The padding between a patient's left foot and a hard plastic foot shell, in a machine that bends the ankle for half an hour at a time.

Datum: the shell's inside floor, at the rearmost inside point of the heel.

- Shell inside: 255 mm long, 89 mm wide at the heel and 99 mm at the ball. Its sides open upward by 1° each, and the floor's corner has a 5.5 mm radius.
- A 5 mm insole, 241 × 85 mm, will lie on your floor.
- Soft 7 mm piping is sewn along your upper edge.
- The ankle hinge sits 66.5 mm forward and 82.5 mm up on both sides. Its ear has a 13 mm radius; stay below it.
- The shell has a 5.2 mm hole through each side, 55.5 mm forward and 49.5 mm up, for a 5 mm post that also passes through your wall.
- The heel rests with 150 N.

Expect sweat and disinfectant wipes. The foot must go in from above and in front. Yearly need: 2,000.

Skin contact for half an hour calls for a soft surface without seams under the heel. Fabric-faced foam, pressed warm in a shut mould, gives floor, sides and heel cup in one piece. The 1° sides that match the shell also let it leave the mould.

Floor and walls are 5 mm thick. That leaves 89 − 10 = 79 mm between the sides at the heel.

The edge is highest beside the heel, 60.5 mm above the shell's floor, and stays under the hinge ears with its piping on. Round the toes it drops level with the liner's own floor, so a foot can slide in and a larger one is not pinched. On the big-toe side it climbs from about 15 mm at the ball to about 39 mm at the instep strap.

A 5.2 mm hole through each side, 55.5 mm forward and 49.5 mm up, takes a 5 mm post that holds the wall to the shell.

The model, in build123d:

```python
"""Foot liner. The origin lies 34.5 mm forward of the datum and 52.5 mm above it, midway across the heel; X points to the toes, Z up."""

import functools
import math
from build123d import *

WALL = 2.5
DRAFT = 1
LINER = 5
CALF_Y = 47.5  # the side cuts reach twice as far to each side, well past the walls
POST_HOLE = 5.2
HEEL_X, HEEL_Y, HEEL_R, WAIST_X, WAIST_R = 3, 47, 40, 55, 200  # up to the waist the sides run parallel, for the hinge
SOLE_PLAN = [(HEEL_X, HEEL_R - HEEL_Y, HEEL_R), (WAIST_X, -HEEL_Y - WAIST_R, -WAIST_R), (186, -12, 37), (163, -1, 56),
             (WAIST_X, HEEL_Y + WAIST_R, -WAIST_R), (HEEL_X, HEEL_Y - HEEL_R, HEEL_R)]  # a left foot; the insole is 241 x 85
SOLE = -55
SOLE_EDGE_R = 8
SOLE_TOP = 55
SOLE_PAD = 5
LINER_RIM = SOLE + WALL + SOLE_PAD
FOOT_LINER = [[(-60, -70, 0), (240, -70, 0), (240, LINER_RIM, 0), *rise, (8, -24, 32), (-60, -28, 0)]
              for rise in ([(214, LINER_RIM + 20, -20), (172, -110, 70), (96, 54, -76)], [(120, LINER_RIM + 80, -80)])]
LINER_SCREW = (21, -3)
SLOPE = math.tan(math.radians(DRAFT))
NEAR, FAR = -1, 1
SIDES = (NEAR, FAR)


def heading(a, b):
    """Direction of the common tangent from circle a to circle b."""
    return math.atan2(b[1] - a[1], b[0] - a[0]) - math.asin(max(-1, min(1, (b[2] - a[2]) / math.dist(a[:2], b[:2]))))


def touch(circle, way, right=0):
    x, y, r = circle
    return Vector(x + (r + right) * math.sin(way), y - (r + right) * math.cos(way))


def run(circles, closed, right=0):
    """Lines and arcs of a path round the circles, offset to its right."""
    pairs = list(zip(circles, circles[1:] + circles[:closed]))
    ways, edges = [heading(a, b) for a, b in pairs], []
    for k, ((a, b), way) in enumerate(zip(pairs, ways)):
        if a[2] + right * closed and (k or closed):
            turn = -((ways[k - 1] - way) % math.tau) if a[2] < 0 else (way - ways[k - 1]) % math.tau
            if 1e-6 < abs(turn) < math.tau - 1e-6:
                edges.append(Edge.make_three_point_arc(*(touch(a, way - f * turn, right) for f in (1, 0.5, 0))))
        if (touch(a, way, right) - touch(b, way, right)).length > 1e-4:
            edges.append(Edge.make_line(touch(a, way, right), touch(b, way, right)))
    return edges


def upward(face):
    return face if face.normal_at().Z > 0 else -face


def outline(circles, inset=0):
    return upward(Face(Wire(run(circles, True, -inset))))


@functools.cache
def foot_body(inset, floor):
    """The foot's shape, so far inside the shell's outer face, from the height of its floor."""
    with BuildPart() as body:
        with BuildSketch(Plane.XY.offset(SOLE_TOP)):
            add(outline(SOLE_PLAN, inset - (SOLE_TOP - SOLE) * SLOPE))
        extrude(amount=floor - SOLE_TOP, taper=DRAFT)
        fillet(body.faces().sort_by(Axis.Z)[0].edges(), max(SOLE_EDGE_R - inset, 1))
    return body.part


def across(near, far=None, inset=0):
    """An outline in side view, drawn out through the liner's whole width; or two, each through its half."""
    with BuildPart() as window:
        for side, circles in zip(SIDES, (near, far or near)):
            with BuildSketch(Plane.XZ):
                add(outline(circles, inset))
            extrude(amount=-side * 2 * CALF_Y)
    return window.part


@functools.cache
def foot_liner_moulding():
    with BuildPart() as liner:
        add(foot_body(WALL, SOLE + WALL))
        add(foot_body(WALL + LINER, SOLE + WALL + SOLE_PAD), mode=Mode.SUBTRACT)
        add(across(*FOOT_LINER), mode=Mode.INTERSECT)
    return liner.part


with BuildPart() as liner:
    add(foot_liner_moulding())
    with BuildSketch(Plane.XZ):
        with Locations(LINER_SCREW):
            Circle(POST_HOLE / 2)
    extrude(amount=2 * CALF_Y, both=True, mode=Mode.SUBTRACT)

result = liner.part
```
